This gear turns the outermost of three nested shafts in a robot's forearm. The next shaft inward has its rear bearing inside the gear. Measure from the rear face of the teeth, forward.

- Mating pinion: module 2, 50 teeth, 20°, 18 mm wide, on 125 mm centres. The ratio is 1.5 to 1.
- Driven tube: 45 mm outside, from 28 mm forward, with a key 8 x 5 x 18 between 34 and 52. The gear is drawn on and stops at a ring, 55 mm outside, at 53.
- Inner bearing: 30 x 55 x 13, from 11 to 24, held toward the rear by a snap ring.
- A seal 55 mm outside and 7 wide sits behind that bearing.
- A fixed lip seal for a 65 mm track runs between 38 and 46.
- Torque 37.5 N m; 2,970 rpm; pitch-line speed 23 m/s; oil splash.
- 1,500 a year.

Ratio and centres give 75 teeth of module 2. At 23 m/s, errors left by hardening would be loud and hard on the teeth. So the wheel is hobbed from 16MnCr5, case-hardened, and then ground on its flanks. The teeth are 18 mm wide like the pinion's, and carry only 500 N.

The hub runs forward to 53 mm. Its outside, 65 mm, is itself the ground track for the fixed seal, which saves a sleeve, and ends in a cone that leads the lip on.

Inside, the rear 24 mm are bored to 55 for seal and bearing, with a groove for the snap ring under the teeth, where the metal is thick. A 50 mm step forms the bearing's front shoulder. The last 27 mm are bored 0.018 under 45 for a press fit on the tube, with a keyway besides. Beside the bearing the hub's wall is still 5 mm.

The model, in CadQuery:

```python
"""A4 wheel."""

import math
import cadquery as cq

FIRM = 0.018
TIGHT = 0.011
LEAD_IN = 0.5
SLIP = 0.05


def hub_bore(d):
    """A keyed hub is bored under size, a large one by more than a small one."""
    return d - (FIRM if d > 20 else TIGHT)


def polar(radius, degrees):
    return radius * math.cos(math.radians(degrees)), radius * math.sin(math.radians(degrees))


TUBE_KEY = (8, 5, 18, 3.1)
A4_WHEEL = (2, 75)
BACKLASH = 0.12
B6006 = (30, 55, 13)
A4_SEAL = (65, 80, 8)
GEAR_WIDTH = 18


def turned(corners):
    """Revolves corners (r, z) about z."""
    return cq.Workplane("XZ").polyline(corners).close().revolve(360, (0, 0, 0), (0, 1, 0))


def flank(module, teeth, radius, backlash, angle=20):
    """Half the angle that an involute tooth spans at that radius."""
    pitch = module * teeth / 2
    roll = [math.acos(min(1, pitch * math.cos(math.radians(angle)) / r)) for r in (pitch, radius)]
    return math.degrees((math.pi * module / 2 - backlash) / 2 / pitch + math.tan(roll[0]) - roll[0] - math.tan(roll[1]) + roll[1])


def tooth_flanks(module, teeth, backlash=BACKLASH, angle=20, heights=(-1.25, 0, 1)):
    radii = [module * (teeth / 2 + h) for h in heights]
    return [[polar(r, k * 360 / teeth + s * flank(module, teeth, r, backlash, angle)) for r in radii[::-s]] for k in range(teeth) for s in (-1, 1)]


def toothed(module, teeth):
    flanks = tooth_flanks(module, teeth)
    start, middle, end = flanks[0]
    sketch = cq.Workplane("XY").moveTo(*start).threePointArc(middle, end)
    for start, middle, end in flanks[1:]:
        sketch = sketch.lineTo(*start).threePointArc(middle, end)
    return sketch.close()


def keyway_reach(bore, key):
    return round(bore) / 2 + key[1] - key[3] + 0.3


def bore_profile(steps, start=0):
    """A stepped bore, (diameter, length) from start, with a lead-in at both ends."""
    corners, z = [], start
    for d, length in steps:
        corners += [(d / 2, z), (d / 2, z + length)]
        z += length
    first, last = corners[0][0], corners[-1][0]
    return [(first + LEAD_IN, start), (first, start + LEAD_IN), *corners[1:-1], (last, z - LEAD_IN), (last + LEAD_IN, z)]


WHEEL_HUB = [(A4_SEAL[0] - SLIP, 51), (56, 2)]  # the fixed seal runs on this hub
HUB_CONE = (2.5, 7)  # depth and length of the cone that leads the seal's lip onto its track
WHEEL_BEARING_Z, SNAP_RING = 11, (51.7, 56.3, 1.5)
WHEEL_BORE = [(B6006[1], WHEEL_BEARING_Z + B6006[2]), (50, 2), (hub_bore(45), 27)]
SNAP_GROOVE = (SNAP_RING[1], WHEEL_BEARING_Z - SNAP_RING[2] - 0.1, WHEEL_BEARING_Z)

(track_d, shoulder), (end_d, end_length) = WHEEL_HUB
hub_length = shoulder + end_length

hub = turned([
    (0, 0),
    (track_d / 2 - LEAD_IN, 0),
    (track_d / 2, LEAD_IN),
    (track_d / 2, shoulder - HUB_CONE[1]),
    (track_d / 2 - HUB_CONE[0], shoulder),
    (end_d / 2, shoulder),
    (end_d / 2, hub_length - LEAD_IN),
    (end_d / 2 - LEAD_IN, hub_length),
    (0, hub_length),
])
bore = turned([(0, 0), *bore_profile(WHEEL_BORE), (0, hub_length)])

groove_d, groove_start, groove_end = SNAP_GROOVE
groove = cq.Workplane("XY", origin=(0, 0, groove_start)).circle(groove_d / 2).extrude(groove_end - groove_start)

keyway = cq.Workplane("XY").box(keyway_reach(45, TUBE_KEY), TUBE_KEY[0], hub_length, centered=(False, True, False))

wheel = toothed(*A4_WHEEL).extrude(GEAR_WIDTH).union(hub).cut(bore).cut(groove).cut(keyway)

result = wheel
```
